- Holds a label reel out to the side of a labelling head, with the sprung arm that keeps the web tight. Datum: the reel's axis, which is upright; x runs with the bottles, y away from them.
- Hangs under the 12 mm head plate, on two M8 threads at (226, −126) and (176, −102) mm.
- Reel spindle: its housing, 60 mm across, sits underneath on three M5 screws at 25 mm radius. The 16 mm spindle passes up through.
- Sprung arm: turns on an M8 shoulder screw at (−76, −71). A 6 mm pin on it, 35 mm from that pivot, swings from 63° to 108° and must be stopped at both ends.
- Two fixed 6 mm pins: for the spring at (39, −57), up to 93 N, and for a brake cord at (−59, −12).
- Roll and reel weigh 75 N; the sprung arm with its roller weighs 7 N, most of it 345 mm from the nearer M8 thread.
- 200 a year.

All the interfaces lie in one plane, so the arm is a flat plate: 12 mm 6061 aluminium, laser-cut, with 16 mm corner radii. The outline simply takes in the screws, reel, pivot and pins.

The worst bending is at the outer M8 screw, 203 mm from the reel. About 50 mm of width is left there beside the 9 mm hole: 75 × 203 / (50 × 12² / 6) = 13 MPa. The sprung arm adds about 2 MPa.

The spindle hole is 22 mm, 3 mm clear all round. Three M5 threads round it hold the housing, and an M8 thread takes the shoulder screw, so none needs a nut.

The pin runs in an arc slot at 35 mm radius, 6.6 mm wide. The slot's centre line spans 44°; the 0.6 mm of play adds the last degree of the 45° swing. It is milled, since its ends are the stops. The spring and cord pins are pressed into 6 mm holes through the full thickness.

The model, in OpenSCAD:

```openscad
// Reel arm.

$fn = 96;
eps = 0.01;

CLEAR_8 = 9;
LEAD_IN = 0.5;
ANCHOR_D = 6;
HEAD_T = 12;
REEL = [-534, 486];
REEL_ARM = [[-300, 325], [-275, 372], [-545, 535], [-655, 455], [-630, 385], [-575, 400], [-490, 420]];
REEL_ARM_SCREWS = [[-308, 360], [-358, 384]];
HOUSING_SCREWS = ring(25, 3, 30);
PIVOT = [-610, 415];
DANCER_TAIL = 35;
DANCER_TURN = 243;
DANCER_SWING = 45;
TAIL = polar(-DANCER_TAIL, DANCER_TURN, PIVOT);
DANCER_SPRING_L = 95;
ANCHOR = polar(DANCER_SPRING_L + ANCHOR_D, -10, TAIL);
DRUM_D = 96;
DRUM_GROOVE = 6;
CORD_D = 5;
CORD_TURN = 150;
CORD_R = DRUM_D / 2 - DRUM_GROOVE + CORD_D / 2;
CORD_END = polar(40, CORD_TURN + 90, polar(CORD_R, CORD_TURN, REEL));

function polar(radius, angle, centre = [0, 0]) =
    centre + radius * [cos(angle), sin(angle)];

function ring(radius, count, first = 0, centre = [0, 0]) =
    [for (k = [0 : count - 1]) polar(radius, first + k * 360 / count, centre)];

function arc(radius, from, to, steps, centre = [0, 0]) =
    [for (k = [0 : steps]) polar(radius, from + k * (to - from) / steps, centre)];

// Through holes, with an optional lead-in at the top.
module bore(points, d, thickness, lead_in = 0) {
    for (p = points) translate(p) {
        translate([0, 0, -eps])
            cylinder(d = d, h = thickness + 2 * eps);
        if (lead_in > 0)
            translate([0, 0, thickness - lead_in - eps])
                cylinder(r1 = d / 2 - eps, r2 = d / 2 + lead_in + eps, h = lead_in + 2 * eps);
    }
}

// Polygon with all its corners rounded, inner and outer.
module outline(points, radius) {
    offset(r = -radius)
        offset(r = 2 * radius)
            offset(delta = -radius)
                polygon(points);
}

// Round-ended slot along an arc.
module slot_arc(radius, start, size, width) {
    end = start + size;
    cap = 180 / 48;
    polygon(concat(
        arc(radius + width / 2, start, end, 24),
        arc(width / 2, end + cap, end + 180 - cap, 46, polar(radius, end)),
        arc(radius - width / 2, end, start, 24),
        arc(width / 2, start + 180 + cap, start + 360 - cap, 46, polar(radius, start))
    ));
}

// The way for a spindle through a plate, and the threads for its housing.
module spindle_holes(centre, thickness) {
    bore([centre], 22, thickness);
    bore([for (p = HOUSING_SCREWS) centre + p], 5, thickness);
}

translate(-REEL)
    difference() {
        linear_extrude(HEAD_T)
            difference() {
                outline(REEL_ARM, 16);
                translate(PIVOT)
                    slot_arc(DANCER_TAIL, DANCER_TURN - 180 + 0.5, DANCER_SWING - 1, ANCHOR_D + 0.6);
            }
        spindle_holes(REEL, HEAD_T);
        bore(REEL_ARM_SCREWS, CLEAR_8, HEAD_T);
        bore([PIVOT], 8, HEAD_T);
        bore([ANCHOR, CORD_END], ANCHOR_D, HEAD_T, LEAD_IN);
    }
```
